A laboratory freezer rolls on four swivel castors under a 3 mm steel floor, which needs reinforcing at each one. The castor has an M12 stem 25 mm long, a 50 mm round head, and a wheel axle that trails the stem by 20 mm. Its nut, 14.4 mm high, sits on top of the floor. From the stem's axis the floor reaches 48 mm to the side and 58 mm to the nearer end. On an uneven floor a full freezer can put 2,700 N on one castor. The underside gets wet when the room is mopped.

The trailing wheel bends the joint as well as pushing on it: 2,700 N × 20 mm = 54 N·m. I want a flat plate that takes this moment and spreads it beyond the 50 mm castor head.

The plate is 76 × 100 × 6 mm, which stays inside the floor's edges in both directions. At the stem hole 63 mm of width remains, with a section modulus of 63 × 6² / 6 = 378 mm³. Even if one side took the whole moment, the stress would be 143 MPa, below the 235 MPa yield of S235.

Thickness has an upper limit too. Plate, floor and nut add up to 23.4 mm, so the 25 mm stem still shows 1.6 mm. The hole is 13 mm for the M12 stem, and the corners are rounded to 6 mm. The plate is laser-cut, tumbled, welded under the floor and powder-coated with it against mop water.

The part in CadQuery (millimetres):

```python
"""Castor plate."""

import cadquery as cq

CASTOR_PLATE = 6

result = (
    cq.Workplane("XY")
    .box(76, 100, CASTOR_PLATE, centered=(True, True, False))
    .edges("|Z")
    .fillet(6)
    .faces(">Z")
    .workplane(origin=(0, 0, 0))
    .hole(13)
)
```
